Each screen of a moving simulator is held from behind by an upright post.

- Datum: the point where the post's centre line meets that of the arm from below. The arm rises at 45 degrees and is a box section, 38.1 mm deep and 76.2 mm wide.
- A 240 mm square steel plate for the screen is welded to the post's front. Depending on the screen, its middle is 288 or 318 mm above the datum.
- The screen and plate weigh about 8 kg and shake at 0.5 g.
- A visitor may pull the screen's top edge, up to 568 mm above the datum, with 300 N.
- The post mustn't show above the screen, whose top edge is at least 538 mm up.
- One design for all three screens, 360 a year, indoors.

The visitor's pull decides, not the ride: 300 N × 0.568 m = 170 N m at the foot, against about 12 N m from the shaking screen.

I take the arm's own section, S235 box tube 38.1 × 76.2 mm with a 2 mm wall. Bent across its thin side it has a section modulus of about 5,700 mm³, so the pull makes 30 MPa. The wide side faces the screen and gives the plate a broad seat to weld to.

The lower end is sawn at 22.5 degrees, half of the 45 degree bend. With the same cut on the arm, the two outlines match and the weld runs all round. The upper end is square.

At 410 mm the post backs the plate for most or all of its height at either position, and ends well below the screen's top edge.

CAD program (OpenSCAD, mm):

```openscad
// Screen mast, drawn lying down: the datum is the origin, +X points up the post and +Y toward the screen.

$fn = 96;

RAIL = 38.1;
RAIL_WALL = 2;
RAIL_R = 4; // box tube
MAST_W = 76.2;
MAST_KNEE = 1360;
MAST_TOP = 1770;
MITRE = 22.5;

eps = 0.01;
length = MAST_TOP - MAST_KNEE;

module rounded_rectangle(w, h, r) {
    offset(r = r)
        square([w - 2 * r, h - 2 * r], center = true);
}

module box_tube(w, h, length) {
    difference() {
        linear_extrude(length)
            rounded_rectangle(w, h, RAIL_R);
        translate([0, 0, -eps])
            linear_extrude(length + 2 * eps)
                rounded_rectangle(w - 2 * RAIL_WALL, h - 2 * RAIL_WALL, RAIL_R - RAIL_WALL);
    }
}

difference() {
    translate([-RAIL, 0, 0])
        rotate([90, 0, 90])
            box_tube(RAIL, MAST_W, length + RAIL);

    // mitred foot
    rotate([0, 0, -MITRE])
        translate([-2 * RAIL, -2 * RAIL, -MAST_W])
            cube([2 * RAIL, 4 * RAIL, 2 * MAST_W]);
}
```
